Laboratory microplates are set down by hand on an aluminium deck and must always come to rest in the same place, against upright stops that touch two of their edges. Each stop stands in a blind hole 4.00 mm in diameter and 8 mm deep, whose centre lies 3.5 mm outside the plate's edge; the plate's lowest flange is only about 2 mm high, plates are some 14 mm tall, and a corner spring pushes them against the stops with up to 3.5 N. The deck is wiped daily with disinfectant, and 7,800 stops are needed a year.

The hole's centre lies 3.5 mm from the plate's edge, so the locating part is a cylinder 7 mm in diameter. It runs straight for 8 mm from the deck and so meets even the lowest flange on its full diameter.

Above that it tapers to 3 mm at a height of 15 mm. A plate put down up to 2 mm out of place slides in by itself.

The shank is 4.03 mm in diameter, a press fit of 0.03 mm, which needs no thread or glue. It is 7 mm long in the 8 mm hole, so the shoulder seats on the deck before the shank reaches the bottom. A reduced tip starts it straight.

At 7,800 a year, a plain round part from bar suits an automatic lathe. Stainless 303 cuts freely and, passivated, stands the wiping. Tumbling takes off edges that would scratch plates.

The model, in FreeCAD:

```python
"""Locating pin."""

import FreeCAD as App
import Part
from FreeCAD import Vector


def turned(profile):
    """A half section of (radius, z) revolved about z."""
    points = [Vector(r, 0, z) for r, z in profile]
    face = Part.Face(Part.makePolygon(points + points[:1]))
    return face.revolve(Vector(0, 0, 0), Vector(0, 0, 1), 360)


PIN_D = 7
PIN_HIGH = 15
PIN_SHANK = 4
LOCATING_PIN = [
    (0, -7),
    (PIN_SHANK / 2 - 0.4, -7),
    (PIN_SHANK / 2 + 0.015, -6.2),
    (PIN_SHANK / 2 + 0.015, 0),
    (PIN_D / 2, 0),
    (PIN_D / 2, 8),
    (1.5, PIN_HIGH),
    (0, PIN_HIGH),
]

pin = turned(LOCATING_PIN)

result = pin
Part.show(result)
```
